Six motion sensors around the top of the UV column switch the lamps off when someone comes in. The tubes' light must not fall on their lenses. Design a shade for one sensor; with six a robot we need 600 a year.

The sensor is a barrel 10 mm in diameter that looks outward, 40° below level. From its seat, along the line of sight, the lens ends at 28 mm. The lamp tubes hang below and behind; none reaches further out than the seat. The sensor must still see from level down to 70° below level. Measured level, the cap's edge is 26 mm outward of the seat, and nothing may stick out past it.

The shade lives in strong UV-C for the whole life of the robot.

Any light from a tube comes from behind an upright plane through the seat. So if the shade's mouth is itself an upright plane, ahead of the lens, no tube can shine straight in.

I saw it from 12 x 0.8 mm aluminium tube, which UV doesn't age. The 10.4 mm bore slips over the barrel. With 0.2 mm of play all round it would slide off or turn, and turned half round its long side would hide the level view. So it is glued on, long side down, with silicone round the barrel close to the seat and none on the lens. One end is square and sits at the seat; the other is cut at 40°, so that it stands upright once fitted. Along the axis it is 31 mm long, which puts the mouth 24 mm out, inside the cap's edge.

The slant makes the lower side about 36 mm long and the upper 26. The upper edge is about 5 mm higher than the lens tip, so the level view is open. Past the lower edge the tip sees to about 75° below level.

The part in FreeCAD (millimetres):

```python
"""Sensor shade. Its mouth is cut to stand upright, so that every tube lies behind it.

Drawn with the seat at z = 0 and the line of sight along +z; once fitted, the +y side is on top.
"""

import FreeCAD as App
import Part
from FreeCAD import Vector

SENSOR_TILT = 40
SHADE_D, SHADE_WALL, SHADE_L = 12, 0.8, 31  # a metal sleeve keeps the tubes' light off each sensor and its lens

shade = Part.makeCylinder(SHADE_D / 2, SHADE_L + SHADE_D)
shade = shade.cut(Part.makeCylinder(SHADE_D / 2 - SHADE_WALL, SHADE_L + SHADE_D))

# everything beyond the tilted mouth
beyond = Part.makeBox(4 * SHADE_D, 4 * SHADE_D, 2 * SHADE_D, Vector(-2 * SHADE_D, -2 * SHADE_D, 0))
beyond.rotate(Vector(0, 0, 0), Vector(1, 0, 0), -SENSOR_TILT)
beyond.translate(Vector(0, 0, SHADE_L))
shade = shade.cut(beyond)

result = shade
Part.show(result)
```
